This is the main case of a flange-mounted servo motor. It holds the stator, carries its heat and torque to the front flange, and joins that flange to a rear shield. Stations run from the front joint face, angles from the horizontal, anticlockwise as seen from the rear.

- Both joint faces are 179 mm apart. Each neighbour enters with a register of 120.97 x 6 mm that carries an O-ring.
- Four M5 tie screws run through on a 94 mm square.
- A 3 mm dowel projects 5 mm from each neighbour, at radius 66 mm and 235 degrees.
- The steel stator stack is 116.2 mm across and 120 mm long and starts at 27 mm. Its end caps reach radius 55.2 mm. A 4 mm wide key stands out to radius 60 mm at 45 degrees.
- The stack must carry 60 Nm at 120 °C, and must not travel rearward if overheating frees it.
- M10 screws enter the front flange from behind, on a 165 mm circle at the four corners.
- Stay within 142 mm square. Splashing water outside. 400 a year.

A long case with a constant section calls for an extrusion, here 6063-T6, sawn, turned and painted. The tie-screw holes and the keyway come with the section.

The body is 127 mm square with a 116 mm bore, so the stack is shrunk in with 0.2 mm. Aluminium outgrows steel by 0.0013 mm/K at this diameter, which leaves 0.07 mm at 120 °C, ample for 60 Nm. The keyway is 4.2 mm wide and only clocks the stack. It ends at radius 60.2 mm, inside the 121 mm registers, so it can't leak past the O-rings.

In front the bore narrows to 113 mm. That makes a shoulder for the stack and still clears the end caps. Behind the stack, a hole through the underside takes a 3 mm stop pin.

The corners lie on a 157 mm circle, only 4 mm from the M10 screws' centres. Turning them to 142 mm for the first 47 mm makes room for the heads.

The model, in OpenSCAD:

```openscad
/* Housing. z runs rearward from the front joint face; STACK_AT, STACK_END and STOP_PIN_AT
   run from the flange's mounting face, FLANGE_T ahead of it. */

$fn = 96;
TURNED_FN = 360;
eps = 0.01;

SEAL_LEAD_IN = 0.8;
DRILL_POINT = 140;
CLEARANCE = [[2.5, 2.9], [3, 3.4], [4, 4.5], [5, 5.5]];
FLANGE_T = 14;
BODY_W = 127;
BODY_CORNER_D = 157;
HOUSING_L = 179;
HOUSING_FRONT_BORE = 113;
RELIEF_D = 142;
RELIEF_L = 47;
RELIEF_ANGLE = 35;
GROOVE_W = 10.5;
GROOVE_DEPTH = 1.2;
BODY_GROOVES_APART = 54;
TIE_SQUARE = 94;
TIE_M = 5;
REGISTER_D = 121;
REGISTER_L = 6;
DOWEL_D = 3;
DOWEL_DEPTH = 6.5;
DOWEL_PRESS = 0.02;
DOWEL_PLAY = 0.1;
DOWEL_ANGLE = 235;
BODY_DOWEL_R = 66;
// a dowel through the underside, this far behind the stack, whose length scatters
STOP_PIN_L = 8;
STOP_PIN_PLAY = 0.6;
STATOR_D = 116;
STATOR_KEY = 4;
STATOR_KEY_ANGLE = 45;
STATOR_KEY_PLAY = 0.2;
STACK_AT = 41;
STACK_L = 120;
STACK_END = STACK_AT + STACK_L;
STOP_PIN_AT = STACK_END + STOP_PIN_PLAY + DOWEL_D / 2;
RELIEF_CONE = (BODY_CORNER_D - RELIEF_D) / 2 / tan(RELIEF_ANGLE);

// The outline of the extruded section, with two grooves in the left side and two in the right.
module grooved_square(width, grooves_apart) {
    difference() {
        square(width, center = true);
        for (angle = [0, 180], y = [-grooves_apart / 2, grooves_apart / 2])
            rotate(angle)
                translate([width / 2, y])
                    polygon([
                        [eps, -GROOVE_W / 2], [eps, GROOVE_W / 2], [0, GROOVE_W / 2],
                        [-GROOVE_DEPTH, GROOVE_W / 2 - GROOVE_DEPTH],
                        [-GROOVE_DEPTH, -GROOVE_W / 2 + GROOVE_DEPTH],
                        [0, -GROOVE_W / 2]
                    ]);
    }
}

// Holes go down from the face at z = 0.
module sink(d, depth) {
    translate([0, 0, -depth])
        cylinder(d = d, h = depth + eps);
}

module drilled(d, depth) {
    point = d / 2 / tan(DRILL_POINT / 2);
    rotate_extrude()
        polygon([[0, -depth - point], [d / 2, -depth], [d / 2, eps], [0, eps]]);
}

STATOR_SHOULDER = STACK_AT - FLANGE_T;
REGISTER_DEPTH = REGISTER_L + 0.5;

// Turned outlines as [diameter, z].
HOUSING_OUTSIDE = [
    [RELIEF_D, 0],
    [RELIEF_D, RELIEF_L],
    [BODY_CORNER_D, RELIEF_L + RELIEF_CONE],
    [BODY_CORNER_D, HOUSING_L]
];
HOUSING_INSIDE = [
    [REGISTER_D + 2 * SEAL_LEAD_IN, HOUSING_L],
    [REGISTER_D, HOUSING_L - SEAL_LEAD_IN],
    [REGISTER_D, HOUSING_L - REGISTER_DEPTH],
    [STATOR_D + 2 * SEAL_LEAD_IN, HOUSING_L - REGISTER_DEPTH],
    [STATOR_D, HOUSING_L - REGISTER_DEPTH - SEAL_LEAD_IN],
    [STATOR_D, STATOR_SHOULDER],
    [HOUSING_FRONT_BORE, STATOR_SHOULDER],
    [HOUSING_FRONT_BORE, REGISTER_DEPTH],
    [REGISTER_D, REGISTER_DEPTH],
    [REGISTER_D, SEAL_LEAD_IN],
    [REGISTER_D + 2 * SEAL_LEAD_IN, 0]
];

module turned_housing() {
    rotate_extrude($fn = TURNED_FN)
        polygon([for (p = concat(HOUSING_OUTSIDE, HOUSING_INSIDE)) [p[0] / 2, p[1]]]);
}

// It is extruded with the section, and ends inside both O-rings.
module housing_keyway() {
    width = STATOR_KEY + STATOR_KEY_PLAY;
    rotate(STATOR_KEY_ANGLE)
        translate([STATOR_D / 2 - STATOR_KEY, -width / 2])
            square([STATOR_KEY + STATOR_KEY / 2 + STATOR_KEY_PLAY, width]);
}

module housing() {
    difference() {
        intersection() {
            turned_housing();
            translate([0, 0, -eps])
                linear_extrude(HOUSING_L + 2 * eps)
                    grooved_square(BODY_W, BODY_GROOVES_APART);
        }

        linear_extrude(HOUSING_L)
            housing_keyway();

        for (x = [-1, 1], y = [-1, 1])
            translate([x * TIE_SQUARE / 2, y * TIE_SQUARE / 2, HOUSING_L])
                sink(lookup(TIE_M, CLEARANCE), HOUSING_L + eps);

        rotate(DOWEL_ANGLE)
            translate([BODY_DOWEL_R, 0, 0]) {
                rotate([180, 0, 0])
                    drilled(DOWEL_D + DOWEL_PLAY, DOWEL_DEPTH);
                translate([0, 0, HOUSING_L])
                    drilled(DOWEL_D + DOWEL_PLAY, DOWEL_DEPTH);
            }

        translate([0, -BODY_W / 2, STOP_PIN_AT - FLANGE_T])
            rotate([90, 0, 0])
                sink(DOWEL_D - DOWEL_PRESS, STOP_PIN_L);
    }
}

housing();
```
